The tube stands on a binocular's top plate and carries the focusing eyepiece. Heights are from the plate's outer face.

- Plate: thread 21 × 0.5, 2.9 mm deep. A short radial line on its outer face, just outside the tube, shows where the tube's focus mark must stand.
- Lens cell: an 18.46 mm barrel with a collar, 20.5 mm across, from 15 to 19.5 mm at mid focus. The collar has a four-start thread, 1.5 mm pitch, 6 mm lead, 19.2 mm root. The cell travels 2 mm each way, and the tube must stop it inward.
- Rubber ring, 18.5 mm inside, 1 mm cord: drags on the barrel, squeezed 15 to 20 %.
- Closing ring: thread 21.5 × 0.5, with a 21.58 mm pilot above it. It seats at 25.3 mm and reaches down to 21.5.
- Grip sleeve: bore 23.3 mm, comes down to 8.5 mm.

Users may force the stop with 1 N·m. The focus scale needs a mark to read against. 8,000 a year.

Turning suits a piece that is all concentric fits, so it is brass C360, bored in one chucking and blackened. The outside is 23 mm, which clears the sleeve by 0.15 mm all round.

The lower bore, 18.5 mm, guides the barrel with 0.04 mm play. It ends in a shoulder at 13 mm, where the collar stops 2 mm inward of mid focus. Forcing it gives at most 2π × 1/0.006 = 1,050 N, about 26 MPa on the collar's end.

Above a run-out groove, the four-start thread runs from 14.6 to 20.7 mm with 0.1 mm play on diameter. The closing ring's thread and a 21.6 mm pilot bore follow, leaving a 0.7 mm wall.

A groove 20.1 mm across squeezes the rubber ring to 0.82 mm, or 18 %. The index line, 0.15 mm deep, is cut with the tube screwed home, so that it faces the right way.

CAD program (CadQuery, mm):

```python
"""Eyepiece tube."""

import math
import cadquery as cq

FINE = 0.5
RELIEF = 0.8
NECK = 1
UNDERCUT = 0.7
TICK_D, TICK_H = 1, 0.15  # scale marks
SPIGOT_L = 2.7
TUBE_D = 23
TUBE_TOP, TUBE_THREAD, TUBE_FOOT, GUIDE_D = 25.3, 21, -SPIGOT_L, 18.5
FOCUS_D, FOCUS_CORE, FOCUS_PITCH, STARTS, FOCUS_PLAY, FLAT, FLANK = 20.5, 19.2, 1.5, 4, 0.1, 0.6, 15  # trapezoidal
TRAVEL, COLLAR_Z, RUN_OUT, RUN_OUT_D = 2, (15, 19.5), 1.6, 20.8  # travel each way, 6 dioptres
LEAD = FOCUS_PITCH * STARTS
GROOVE_D = 20.1
GROOVE_Z = (10, 11.4)
STOP_THREAD = 21.5
STOP_PILOT = 21.6
STOP_PILOT_Z = 24.7
INDEX_Z = (3, 12)


def rod(d, z0, z1):
    return cq.Workplane("XY", origin=(0, 0, z0)).circle(d / 2).extrude(z1 - z0)


def spigot(d, shoulder, tip, neck=NECK):
    """An outside thread with the neck in which it runs out."""
    return rod(d - UNDERCUT, shoulder, tip).union(rod(d, shoulder + math.copysign(neck, tip - shoulder), tip))


def tick(y, z0, z1):
    """The room that a ball cutter sweeps from z0 to z1."""
    r = TICK_D / 2
    s = r * math.sqrt(0.5)
    return (
        cq.Workplane("YZ", origin=(0, y, 0))
        .moveTo(0, z0 - r)
        .threePointArc((s, z0 - s), (r, z0))
        .lineTo(r, z1)
        .threePointArc((s, z1 + s), (0, z1 + r))
        .close()
        .revolve(360, (0, 0), (0, 1))
    )


STOPS_Z = (COLLAR_Z[0] - TRAVEL, COLLAR_Z[1] + TRAVEL)  # the tube's shoulder and the stop ring's foot


def focus_grooves(body, root, crest, z0, z1, phase):
    """Cuts the focusing thread from z0 to z1; on +x the middle of a groove lies at z = phase."""
    mouth = crest + math.copysign(0.2, crest - root)
    wide = FLAT + abs(mouth - root) * math.tan(math.radians(FLANK))
    turn = (
        cq.Workplane("XZ")
        .polyline([(root / 2, -FLAT / 2), (mouth / 2, -wide / 2), (mouth / 2, wide / 2), (root / 2, FLAT / 2)])
        .close()
        .sweep(cq.Workplane(obj=cq.Wire.makeHelix(LEAD, LEAD, root / 2)), isFrenet=True)
    )
    for k in range(math.floor((z0 - LEAD) / FOCUS_PITCH), math.ceil(z1 / FOCUS_PITCH) + 1):
        body = body.cut(turn.translate((0, 0, phase + k * FOCUS_PITCH)))
    return body


threaded = (STOPS_Z[0] + RUN_OUT, STOPS_Z[1] - RELIEF)
nut = rod(STOP_THREAD, *threaded).cut(rod(FOCUS_CORE + FOCUS_PLAY, *threaded))
nut = focus_grooves(nut, FOCUS_D + FOCUS_PLAY, FOCUS_CORE + FOCUS_PLAY, *threaded, FOCUS_PITCH / 2)

result = (
    rod(TUBE_D, 0, TUBE_TOP)
    .union(spigot(TUBE_THREAD, 0, TUBE_FOOT))
    .cut(rod(GUIDE_D, TUBE_FOOT, TUBE_TOP))
    .cut(rod(GROOVE_D, *GROOVE_Z))
    .cut(rod(RUN_OUT_D, STOPS_Z[0], TUBE_TOP))
    .cut(rod(STOP_THREAD, threaded[0], TUBE_TOP))
    .cut(rod(STOP_PILOT, STOP_PILOT_Z - FINE / 2, TUBE_TOP))
    .union(nut)
    .cut(tick((TUBE_D + TICK_D) / 2 - TICK_H, *INDEX_Z))  # cut with the tube screwed home, in line with its plate's mark
)
```
